- Carries the tower of a robot vacuum's emptying station: a 1.2 kg, 1,200 W mains fan with shell and dust bag above it.
- Datum: the fan's axis; y to the rear, z 0 at the post's top edge.
- Post below: x ±77, y -19 to 109.5, corners 12, wall 2.5, with mains wiring inside. Its four bosses for 2.9 screws end at z -67, at x ±61, y -5 and x ±63, y 95.
- Shell above: outline x ±77.5, y -76 to 110, corners 20, wall 2.6, lower edge at z 5.
- The fan stands on a foam ring 76 across, squeezed to 8.5. Its housing is 132 across and has four ears at radius 72, on the diagonals, undersides at z 11.6.
- Exhaust must go down into a filter under y 3.5 to 60.5. The user pulls it out sideways by hand, through an opening 61 x 24, and no switch stops the fan then. Ahead of the post a robot parks.
- A 30 mm pipe passes at y 85, and leads at x -36, y 80.
- 100,000 a year.

The floor must join a deep shell to a shallower post, so it is a tray whose front hangs free. The plate is 2.6 thick, its rim rises to a ledge at z 5, and a lip stands 4 above that inside the shell's wall. At the rear the post's corners, rounded at 12, stand 2.6 out from under the floor's 20 and leave slits up to 1.8 wide into the post with its mains wiring. So before either part is made, the post's designer must round these two corners at 19.5, about the same centres as the floor's; that leaves a gap of 0.1 there, as along the sides.

Four hollow screw towers reach 67 down into the post and end on its bosses. Their front and rear pairs are 100 apart, which resists the overhang's tipping.

For the fan there is a rib round the foam ring, 5 high, so it stays below the squeezed foam. A low ring centres the housing, and four bosses meet its ears.

The exhaust leaves through six pairs of curved slots between radii 43 and 60, all in the rear half. Together they open about 1,940 mm² straight over the filter, and no air blows on the parked robot. Six single slots would open about 2,200 mm², but they would be 17 wide, and with the filter pulled out a finger would reach through them to the mains motor. So a rib 2 wide parts each pair into slots of 7.5, which a 12 mm test finger can't pass.

A mains motor stands on it, so the ABS is a flame-retardant V0 grade. It is moulded with the towers along the draw, so no slides are needed.

CAD program (CadQuery, mm):

```python
"""Tower floor, drawn in the station's frame: the brief's datum lies at y 188, z 179."""

import math
import cadquery as cq

WALL = 2.5
DRAFT, RIB_DRAFT, CORE_DRAFT = 1.0, 0.5, 0.6
SCREW = dict(boss=3.2, pilot=1.15, clear=1.6, depth=8.5)  # radii and hole depth for a 2.9 thread-forming screw
TOWER = (-77.5, 77.5, 112, 298)
TOWER_R = 20
TOWER_Z = 179
TOWER_WALL = 2.6
SHELL_Z = 184
RISER = (0, 273)
RISER_R = 15
BIG_FAN = (0, 188)
FAN_HOUSING_R = 66
FLOOR_SCREWS = [(61, 183), (63, 283)]
FLOOR_SEAT_Z = 112
FLOOR_LEAD_HOLE = (-36, 268)
SIDES = (1, -1)


def pair(*spots):
    """Each spot on the right, then its twin on the left."""
    return [(s * x, y) for x, y in spots for s in SIDES]


def polar(radius, angle, at=(0, 0)):
    return at[0] + radius * math.cos(math.radians(angle)), at[1] + radius * math.sin(math.radians(angle))


def lean(height, angle=DRAFT):
    return abs(height) * math.tan(math.radians(angle))


def tower_prism(inset, start, end):
    """The tower's outline, moved inwards, at level start, extruded to level end and narrowing on its way."""
    x0, x1, y0, y1 = TOWER
    outline = cq.Sketch().rect(x1 - x0 - 2 * inset, y1 - y0 - 2 * inset).vertices().fillet(TOWER_R - inset)
    return (
        cq.Workplane("XY", origin=((x0 + x1) / 2, (y0 + y1) / 2, start))
        .placeSketch(outline)
        .extrude(end - start, taper=DRAFT)
    )


def turned(profile, *spots):
    """A profile of (radius, level) revolved about each spot."""
    solid = cq.Workplane("XZ").polyline(profile).close().revolve(360, (0, 0, 0), (0, 1, 0)).val()
    return cq.Workplane("XY").pushPoints(spots).eachpoint(lambda loc: solid.moved(loc))


def ring(inner, outer, start, end):
    """A ring about the fan's axis, its wall narrowing towards level end."""
    d = lean(end - start, RIB_DRAFT)
    return turned([(inner, start), (outer, start), (outer - d, end), (inner + d, end)], BIG_FAN)


def cone(radius, start, end, *spots):
    """Round bodies that widen by the rib draft from level start to level end."""
    wide = radius + lean(end - start, RIB_DRAFT)
    return turned([(0, start), (radius, start), (wide, end), (0, end)], *spots)


top = TOWER_Z + TOWER_WALL
fan_ears = [polar(FAN_HOUSING_R + 6, 45 + 90 * k, BIG_FAN) for k in range(4)]

floor = tower_prism(0, SHELL_Z, TOWER_Z).faces("<Z").edges().fillet(4)
floor = floor.union(tower_prism(TOWER_WALL + 0.2, SHELL_Z - 1, SHELL_Z + 4))
floor = floor.cut(tower_prism(TOWER_WALL + 1.8, SHELL_Z + 4, top))

# Counterbored screw towers whose end bears on the mating boss
wells = pair(*FLOOR_SCREWS)
well_floor = FLOOR_SEAT_Z + WALL
well_bore = [
    (0, FLOOR_SEAT_Z),
    (SCREW["clear"], FLOOR_SEAT_Z),
    (SCREW["clear"], well_floor),
    (3.3, well_floor),
    (3.3 + lean(top + 2 - well_floor, RIB_DRAFT), top + 2),
    (0, top + 2),
]
floor = floor.union(cone(5, FLOOR_SEAT_Z, top - 1, *wells)).cut(turned(well_bore, *wells))

# Screw bosses with their pilot holes; a tapered hole has its size halfway down
tip = top + 9
half = lean(SCREW["depth"], CORE_DRAFT) / 2
pilot = [
    (0, tip),
    (SCREW["pilot"] + half + 0.3, tip),
    (SCREW["pilot"] + half, tip - 0.3),
    (SCREW["pilot"] - half, tip - SCREW["depth"]),
    (0, tip - SCREW["depth"]),
]
floor = floor.union(cone(SCREW["boss"], tip, top - 1, *fan_ears)).cut(turned(pilot, *fan_ears))

floor = floor.union(ring(38.2, 40, top - 1, top + 5))
# the ring that centres the fan housing has gaps for the bosses under its ears and for the vestige of its gate
gaps = cone(6.5, top - 1, top + 3, *fan_ears, polar(FAN_HOUSING_R, 0, BIG_FAN))
floor = floor.union(ring(FAN_HOUSING_R + 0.3, FAN_HOUSING_R + 2, top - 1, top + 3).cut(gaps))

# the exhaust slots lie in pairs with a rib of 2 between them, too narrow for a finger when the filter is out
openings = cq.Workplane("XY", origin=(0, 0, TOWER_Z))
for r in (43, 52.5):
    for a in range(8, 150, 28):
        openings = (
            openings.moveTo(*polar(r, a, BIG_FAN))
            .threePointArc(polar(r, a + 12, BIG_FAN), polar(r, a + 24, BIG_FAN))
            .lineTo(*polar(r + 7.5, a + 24, BIG_FAN))
            .threePointArc(polar(r + 7.5, a + 12, BIG_FAN), polar(r + 7.5, a, BIG_FAN))
            .close()
        )
openings = (
    openings.pushPoints([RISER]).circle(RISER_R + 0.3)
    .pushPoints([FLOOR_LEAD_HOLE]).circle(8)
    .extrude(TOWER_WALL)
)
floor = floor.cut(openings)

result = floor
```
